Lab staff take this cover off a fume enclosure's overhead box to change the filter, and with it on, 125 m³/h of filtered air must leave upward without letting a finger in. The box is 505 mm deep and 650 mm wide; with x from its rear and y from its middle, M4 threads lie at (16, ±200), (489, ±200) and (272.5, ±309), and a 4 mm pin fixed at (489.9, 131.5) must press a switch below, without which the fan stays off. Rims support the edges and leave 455 mm free from front to rear, the fan's screws reach to 3 mm below the rims' top, the impeller's middle is at x 245, and mains parts occupy the rear 62 mm; we need 400 a year, for dry rooms.

Nothing here asks for a bend. The lid is a flat sheet of 1.5 mm DC01 steel, laser cut and powder coated, 491 x 636 mm, so it stays 7 mm inside the box's outline.

The air leaves through 74 slots of 70 x 5 mm, too narrow for a finger. They total 0.0255 m², which gives 0.0347 / 0.0255 = 1.4 m/s. They lie between x 315 and 465, over 250 mm ahead of the mains parts. Webs of 7 mm remain between them, and they run from front to rear, so they don't cut across the shorter span.

Over that span the sheet sags under its own weight by 5 x 0.000117 x 455⁴ / (384 x 210,000 x 0.293) = 1.1 mm, less than the 3 mm above the fan's screws.

The two side holes sit 20 mm ahead of the middle. A lid turned back to front misses those threads by 40 mm, so it can't be fully screwed on with the pin at the wrong end. Screw holes are 5.5 mm for M4.

CAD program (FreeCAD, mm):

```python
"""Lid."""

import FreeCAD as App
import Part
from FreeCAD import Vector

STUD_HOLE = 4
HOUSING_L = 505
HOUSING_W = 650
LID_T = 1.52
LID_INSET = 7
LID_SCREW_IN = 16
LID_SCREW_Y = 200
LID_KEY = 20  # the side screws stand off the middle, so the lid fits one way only
SLOT_W, SLOT_PITCH, SLOT_ROWS = 5, 12, 37
EXHAUST_X, EXHAUST_L, EXHAUST_PITCH = 390, 70, 80
SWITCH_Y = 165
SWITCH_T = 10.3
SWITCH_OFF = 10
LEVER_ROOT = (-11.5, 9.1)
LEVER_REACH = 45
SIDES = (-1, 1)
LID_PIN = (HOUSING_L - SWITCH_OFF - SWITCH_T / 2, SWITCH_Y - LEVER_ROOT[0] - LEVER_REACH)
LID_SCREWS = [*[(x, s * LID_SCREW_Y) for x in (LID_SCREW_IN, HOUSING_L - LID_SCREW_IN) for s in SIDES],
              *[(HOUSING_L / 2 + LID_KEY, s * (HOUSING_W / 2 - LID_SCREW_IN)) for s in SIDES]]


def slot(length, width, height):
    """A slot with round ends along x, centred on the origin, standing on z = 0."""
    r = width / 2
    h = length / 2 - r
    wire = Part.Wire([
        Part.LineSegment(Vector(-h, -r, 0), Vector(h, -r, 0)).toShape(),
        Part.Arc(Vector(h, -r, 0), Vector(h + r, 0, 0), Vector(h, r, 0)).toShape(),
        Part.LineSegment(Vector(h, r, 0), Vector(-h, r, 0)).toShape(),
        Part.Arc(Vector(-h, r, 0), Vector(-h - r, 0, 0), Vector(-h, -r, 0)).toShape(),
    ])
    return Part.Face(wire).extrude(Vector(0, 0, height))


lid = Part.makeBox(HOUSING_L - 2 * LID_INSET, HOUSING_W - 2 * LID_INSET, LID_T,
                   Vector(LID_INSET, LID_INSET - HOUSING_W / 2, 0))
lid = lid.makeFillet(3, [e for e in lid.Edges if e.BoundBox.ZLength > LID_T / 2])

exhaust = slot(EXHAUST_L, SLOT_W, LID_T)
cuts = [exhaust.translated(Vector(EXHAUST_X + s * EXHAUST_PITCH / 2, (i - (SLOT_ROWS - 1) / 2) * SLOT_PITCH, 0))
        for s in SIDES for i in range(SLOT_ROWS)]
cuts += [Part.makeCylinder(2.75, LID_T, Vector(x, y, 0)) for x, y in LID_SCREWS]
cuts.append(Part.makeCylinder(STUD_HOLE / 2, LID_T, Vector(*LID_PIN, 0)))

result = lid.cut(cuts)
Part.show(result)
```
